- Drives a small slide in a 6 mm air cylinder, at up to 0.7 MPa (20 N).
- Datum: its front face, y = 0, with y towards the rear (mm).
- The rod's M2 thread enters from the front and ends at y = 3. The joint is tightened to 0.21 N m, about 525 N, and clamps a sleeve against the front face.
- While the rod's far end is tightened, the piston must be held against turning, through the open rear of the bore.
- Seal ring: 3.6 bore, 0.9 wide, centred at y = 1.5.
- No air may pass through the middle.
- A switch magnet sits just ahead; its field must not be disturbed.
- At the end of the stroke, 135 N presses on the front face.
- The cylinder's end comes to y = 7.9.
- 4,000 a year.

A magnet close by rules out steel. Brass C360 is non-magnetic and cuts cleanly, so the piston is turned from bar, with thread, front seat and seal groove in one chucking.

The disc is 5.9 mm across and 3 mm long. That gives a 0.95 mm land on each side of the 1.1 mm groove. The groove's floor at 3.6 mm leaves 0.8 mm of wall over the M2 thread.

The thread takes up the whole disc, so the means of holding it goes behind: a boss of 4 × 4 mm with a broached socket for a 2 mm key. Thread and socket are both blind, with about 0.8 mm of solid brass between them, so no air gets through. The total length is 7 mm, which stays 0.9 mm short of the cylinder's end.

The 135 N at the stop is well under the 525 N of clamping force, so the joint stays closed.

The model, in CadQuery:

```python
"""Piston. z = 0 is the disc's rear face and z points to the front, so the brief's y is 3 - z.
Screwed onto the rod, it clamps the sleeve. A key in its socket holds against the key that tightens the rod's far end,
so that both of the rod's joints get 0.21 N m. Thread and socket are blind, so no air passes the seal by."""

import math
import cadquery as cq

edge_break = 0.2
M1_6, M2, M2_5, M3, M4, M5 = 1.6, 2, 2.5, 3, 4, 5
pitch = {M1_6: 0.35, M2: 0.4, M2_5: 0.45, M3: 0.5, M4: 0.7, M5: 0.8}
drill_point = 140
tap_run_out = 2  # pitches of drilled hole under a blind thread
socket_af = {2: 2.05, 2.5: 2.55}  # for ISO 2936 keys: the middle of the ISO 4762 socket, 0.02 to 0.08 over the key
socket_pilot_d = {2: 2.1, 2.5: 2.6}
piston_d = 5.9
piston_l = 3
piston_boss_d, piston_boss_l, piston_thread_l = 4, 4, 3.6
piston_key, piston_socket_l, piston_pilot_l = 2, 1.3, 1.5
piston_groove_d, piston_groove_w = 3.6, 1.1


def tap_drill(thread):
    return round(thread - pitch[thread], 2)


def point_l(d):
    return d / 2 / math.tan(math.radians(drill_point / 2))


def tapped_hole(thread, depth):
    """Down the z axis from z = 0."""
    drill_d = tap_drill(thread)
    drill_l = depth + tap_run_out * pitch[thread]
    return (
        cq.Workplane("XZ")
        .polyline([
            (0, 0),
            (thread / 2, 0),
            (thread / 2, -depth),
            (drill_d / 2, -depth),
            (drill_d / 2, -drill_l),
            (0, -drill_l - point_l(drill_d)),
        ])
        .close()
        .revolve(360, (0, 0, 0), (0, 1, 0))
    )


def socket_pilot(d, depth):
    """Up the z axis from z = 0, with a chamfered mouth."""
    return (
        cq.Workplane("XZ")
        .polyline([
            (0, 0),
            (d / 2 + edge_break, 0),
            (d / 2, edge_break),
            (d / 2, depth),
            (0, depth),
        ])
        .close()
        .revolve(360, (0, 0, 0), (0, 1, 0))
    )


def hex_socket(across_flats, z, depth):
    """Along the z axis, from the face at z; a positive depth goes up."""
    return (
        cq.Workplane("XY", origin=(0, 0, z))
        .polygon(6, across_flats / math.cos(math.radians(30)))
        .extrude(depth)
    )


groove = (
    cq.Workplane("XY", origin=(0, 0, (piston_l - piston_groove_w) / 2))
    .circle(piston_d)
    .circle(piston_groove_d / 2)
    .extrude(piston_groove_w)
)
boss = (
    cq.Workplane("XY")
    .circle(piston_boss_d / 2)
    .extrude(-piston_boss_l)
    .faces("<Z")
    .edges()
    .chamfer(edge_break)
)
piston = (
    cq.Workplane("XY")
    .circle(piston_d / 2)
    .extrude(piston_l)
    .faces("<Z or >Z")
    .edges()
    .chamfer(edge_break)
    .cut(groove)
    .union(boss)
    .cut(tapped_hole(M2, piston_thread_l).translate((0, 0, piston_l)))
    .cut(socket_pilot(socket_pilot_d[piston_key], piston_pilot_l).translate((0, 0, -piston_boss_l)))
    .cut(hex_socket(socket_af[piston_key], -piston_boss_l, piston_socket_l))
)

result = piston
```
